Design the scale plate of a vacuum gauge for a shaking pump, 100,000 a year, to be read in mbar and inHg, with mbar marks at most 25 mbar apart from 100 to 1000 mbar. With the pointer's axis as origin and angles anticlockwise from three o'clock, the 19.4 mm pointer turns 270 degrees for 1000 mbar, starting from -45 degrees, but rests at -37 degrees against a stop pin whose 1 mm shank is held in the dial at (12.39, -10.47) mm. The dial lies on a movement plate with M1.6 threads at (±4.7, -15.3) mm, a 1.16 mm shaft comes through its centre, the case around it has a 51.1 mm bore, and the bezel's opening, which the dial must fill, is 45.8 mm.

Marks every 20 mbar meet the limit of 25. They stand 270 x 20 / 1000 = 5.4 degrees apart, or 1.6 mm on an arc of 16.6 mm radius. They point outward, and the inHg marks, every half inch, point inward from 15.5 mm, so the pointer crosses both scales. The printed ticks are drawn as V grooves 0.24 mm wide, and 0.5 mm at the main values. Figures and units are still missing and must be added.

The first mark is at the pointer's rest, 8 / 270 x 1000 = 30 mbar, because nothing below that can be read.

The dial is stamped from 0.5 mm aluminium and painted white. It hangs on two screws near its lower edge, so low mass helps on a shaking pump: 1886 mm² x 0.5 x 0.00268 = 2.5 g. The screws sit in the gap between the scales' ends and hide no marks.

At 49 mm across, it reaches 1.6 mm behind the bezel's lip all round and clears the case by 1 mm. The centre hole is 3 mm, well clear of the shaft.

CAD program (CadQuery, mm):

```python
"""Dial."""

from math import cos, radians, sin
import cadquery as cq

RIVET_HOLE = 1.1
DIAL_D = 49
DIAL_T = 0.5
DIAL_HOLE = 3
DIAL_SCREWS = [(-4.7, -15.3), (4.7, -15.3)]
SWEEP, SCALE_START, REST, MBAR_PER_INHG = 270, -45, -37, 33.86
MBAR_R, INHG_R, TICK_SHORT, TICK_LONG = 16.6, 15.5, 2, 3
LINE_W, BOLD_W = 0.24, 0.5
POINTER_L = 19.4
POINTER_ROOT_W = 1.9
POINTER_TIP_W = 0.6
STOP_R = 16.2
STOP_D = 1
SCREWS = {3: (5.6, 2.4, 3.4), 2: (4, 1.6, 2.2), 1.6: (3.2, 1.3, 1.8)}


def polar(r, angle):
    return cq.Vector(r * cos(radians(angle)), r * sin(radians(angle)), 0)


BLADE_W = POINTER_ROOT_W + (POINTER_TIP_W - POINTER_ROOT_W) * STOP_R / POINTER_L
STOP_AT = polar(STOP_R, REST) + polar((BLADE_W + STOP_D) / 2, REST - 90)


def scales():
    """For each scale: the radius of its arc, and its ticks as (angle, radius of the free end, width). The stop pin shortens the first division."""
    found = []
    for r, way, mbar, count, long, bold in ((MBAR_R, 1, 20, 50, 5, 5), (INHG_R, -1, MBAR_PER_INHG / 2, 60, 2, 10)):
        ticks = [(SCALE_START + SWEEP * k * mbar / 1000, r + way * (TICK_SHORT if k % long else TICK_LONG), LINE_W if k % bold else BOLD_W) for k in range(count + 1)]
        found.append((r, [(REST, r + way * TICK_LONG, BOLD_W)] + [tick for tick in ticks if tick[0] > REST + 2]))
    return found


vee = lambda w: [(0, -w / 2), (w, w / 2), (-w, w / 2)]
dial = cq.Workplane("XY").circle(DIAL_D / 2).extrude(DIAL_T)
for d, places in ((DIAL_HOLE, [(0, 0)]), (SCREWS[1.6][2], DIAL_SCREWS), (RIVET_HOLE, [STOP_AT])):
    dial = dial.pushPoints(places).circle(d / 2).cutThruAll()
for r, ticks in scales():
    start = cq.Plane(origin=polar(r, REST) + cq.Vector(0, 0, DIAL_T), xDir=polar(1, REST), normal=polar(1, REST - 90))
    arc = cq.Workplane(start).polyline(vee(LINE_W)).close().revolve(ticks[-1][0] - REST, (-r, 0, 0), (-r, 1, 0))
    dial = dial.cut(arc)
    for end, w in sorted({tick[1:] for tick in ticks}):
        angles = [tick[0] for tick in ticks if tick[1:] == (end, w)]
        line = cq.Workplane("YZ", origin=(r, 0, DIAL_T)).polyline(vee(w)).close().extrude(end - r).val()
        dial = dial.cut(cq.Compound.makeCompound([line.moved(cq.Location((0, 0, 0), (0, 0, 1), a)) for a in angles]))

result = dial
```
